This cover closes the battery bay in the belly of a small survey drone, and crews open it by hand at every battery change. Measured from the craft's middle plane (x), chord plane (y, belly negative) and feet (z), the opening is 158.4 mm wide and runs from z = 415 to the nose joint at 493; a ledge lies 1.25 mm under the outer surface, which bulges to y = -23 at the front and -30 at the rear. The nose rim offers an inner face at y = -19.2, 24 mm wide and 4 mm deep, and the body has two 5 x 2 mm magnets at x = ±62, z = 429.5, facing the belly at y = -11. A bulkhead's front face stands at z = 422.2, and the battery plug reaches y = -16. For a fingernail, the body has a pocket in the middle of the opening's rear edge, 36 mm wide and 3.2 mm deep, which runs on under the hatch to z = 420. Expect 2 N of suction, rain and sun; we need 60 a year.

The hatch has to open without a tool and still stay shut in flight, so one end hooks and the other is held by magnets. A tongue 20 mm wide and 1.5 mm thick reaches 3 mm under the nose rim, with 0.2 mm of play. Two magnets in bosses meet those in the body across a 0.1 mm gap. The middle of the suction lies 39 mm behind the tongue's hold and the magnets 64.5 mm, so of the 2 N they carry 2 x 39 / 64.5 = 1.2 N.

The tongue could slide out backwards. Two ribs at x = ±12 therefore stand 0.2 mm in front of the bulkhead and stop that.

It is printed in PA12 and painted: a curved shell with hook, ribs and bosses comes out in one piece without a mould. The wall is 1 mm, which leaves 0.25 mm over the ledge. A 1.6 mm rib joins the magnet bosses and stiffens the free edge; in the middle it stops at y = -18, 2 mm clear of the battery plug.

CAD program (CadQuery, mm):

```python
"""Battery hatch. The belly's first band. Its tongue hooks under the nose's rim; its aft edge swings down behind two stops onto two pairs of magnets."""

import math
import cadquery as cq

RIDGE = (0, 627, 16, 92, 22)  # a section: x, z of its leading and of its trailing edge, thickness, camber; the next is alike
ROOT = (80.5, 492, 117, 37, 4.5)
ALONG = [i * (i - 1) / 30 for i in range(7)]  # the section's control points, as parts of the chord,
THICK = (0, 0.25, 0.44, 0.66, 0.54, 0.4, 0)  # of the thickness
CAMBER = (0, 0, 0.1, 4, -1.4, 0.1, 0)  # and of the camber, which is reflexed
TRAILING_LAND = 1
BELLY, BACK = -1, 1
BODY_LEAN = 2
BOND = 0.1  # glue line
FIT = 0.2  # play round printed and cut pieces
NOSE_SEAM = 493
HATCH_SEAM = 416
HATCH_GROOVE = 2
BODY_WALL = 1
SIDE_WALL = 1.2
FRAME_T = 1.2
MID_FRAME = 421
MAGNET_AT, MAGNET_D, MAGNET_T = (62, -11, 429.5), 5, 2
TONGUE_W, TONGUE_Y, TONGUE_L = 20, (-19, -17.5), 3
HATCH_STOP_X, HATCH_STOP = 12, (1.5, 4.5)  # two ribs against the middle bulkhead keep the tongue in
HATCH_RIB, HATCH_RIB_Y = 1.6, -18  # from magnet to magnet: its thickness, and its edge where it passes the battery's plug
NOSE_ROWS = [(0, 627), (12, 625.5), (24, 621.5), (35, 614.5), (45, 603), (55, 586), (64, 565), (72, 542), (79, 517)]  # x and z of its outline
FAR = 700  # beyond every piece


def block(x, y, z):
    """A box between two x, two y and two z."""
    return cq.Workplane(origin=(x[0], y[0], z[0])).box(x[1] - x[0], y[1] - y[0], z[1] - z[0], centered=False)


def station(x):
    return (x, *(p + (q - p) * x / ROOT[0] for p, q in zip(RIDGE[1:], ROOT[1:])))


def poles(row, side, depth=0.0, end=1.0):
    """Control points of one side of a section, so far under the surface, from the leading edge to a part of its run."""
    x, nose, tail, thick, camber = row
    nose -= depth * BODY_LEAN
    points = [
        cq.Vector(x, camber * c + side * (thick * t + TRAILING_LAND / 2 * s - depth * (t > 0 or s > 0)), nose - s * (nose - tail))
        for s, t, c in zip(ALONG, THICK, CAMBER)
    ]
    kept = []
    while points:
        kept.append(points[0])
        points = [a + (b - a) * end for a, b in zip(points, points[1:])]
    return kept


def surface(x, z, side):
    """y of the belly or the back."""
    row = station(x)
    return poles(row, side, end=math.sqrt(max(row[1] - z, 0) / (row[1] - row[2])))[-1].y


def closed(one, other):
    """The outline made of two curves that start at the leading edge."""
    return cq.Wire.assembleEdges(
        [cq.Edge.makeBezier(one), cq.Edge.makeLine(one[-1], other[-1]), cq.Edge.makeBezier(other[::-1])]
    )


def fuselage_body(depth, side_x, end):
    """The right half out to a given x, so far under the surface."""
    sections = [closed(*(poles(station(x), side, depth, end) for side in (BACK, BELLY))) for x in (0, side_x)]
    return cq.Workplane(obj=cq.Solid.makeLoft(sections, True))


def doubled(half):
    """A right half and its mirror image, as one solid."""
    faces = [face for face in half.faces().vals() if face.Center().x > BOND]
    shell = cq.Shell.makeShell(faces + [face.mirror("YZ") for face in faces])
    return cq.Workplane(obj=cq.Solid.makeSolid(shell)).clean()


stop, tip = MID_FRAME + FRAME_T + FIT, surface(HATCH_STOP_X, MID_FRAME, BELLY) + HATCH_STOP[1]

magnet_post = cq.Workplane("XZ", origin=MAGNET_AT).workplane(offset=BOND).circle((MAGNET_D + 2.4) / 2).extrude(FAR)
tongue_root = block((-TONGUE_W / 2, TONGUE_W / 2), (-FAR, TONGUE_Y[1]), (NOSE_SEAM - 2 * TONGUE_L, NOSE_SEAM))
stop_rib = (
    cq.Workplane("YZ", origin=(HATCH_STOP_X, 0, 0))
    .polyline([(-RIDGE[3], stop), (tip - 1, stop), (tip, stop + 1), (tip, MAGNET_AT[2]), (-RIDGE[3], MAGNET_AT[2])])
    .close()
    .extrude(HATCH_STOP[0] / 2, both=True)
)
magnet_rib = (
    cq.Workplane("XY", origin=(0, 0, MAGNET_AT[2]))
    .polyline([(-1, -RIDGE[3]), (MAGNET_AT[0], -RIDGE[3]), (MAGNET_AT[0], MAGNET_AT[1] - BOND), (HATCH_STOP_X, HATCH_RIB_Y), (-1, HATCH_RIB_Y)])
    .close()
    .extrude(HATCH_RIB / 2, both=True)
)
room = (
    fuselage_body(BODY_WALL, ROOT[0] - SIDE_WALL, 0.988)
    .cut(magnet_post)
    .cut(tongue_root)
    .cut(stop_rib)
    .cut(magnet_rib)
)

tongue = (
    block((0, TONGUE_W / 2), TONGUE_Y, (NOSE_SEAM - 1, NOSE_SEAM + TONGUE_L))
    .edges(">Z and <Y")
    .chamfer(0.6)
)

outline = block(
    (-NOSE_ROWS[-1][0], NOSE_ROWS[-1][0]),
    (-RIDGE[3], -HATCH_GROOVE),  # blunts its front corners
    (HATCH_SEAM + HATCH_GROOVE / 2, NOSE_SEAM - BOND),
)
magnet_pocket = (
    cq.Workplane("XZ", origin=MAGNET_AT)
    .workplane(offset=BOND + MAGNET_T)
    .circle((MAGNET_D + BOND) / 2)
    .extrude(-FAR)
)
half = (
    fuselage_body(0, ROOT[0], 1)
    .intersect(outline)
    .cut(room)
    .union(tongue)
    .cut(magnet_pocket)
)

result = doubled(half)
```
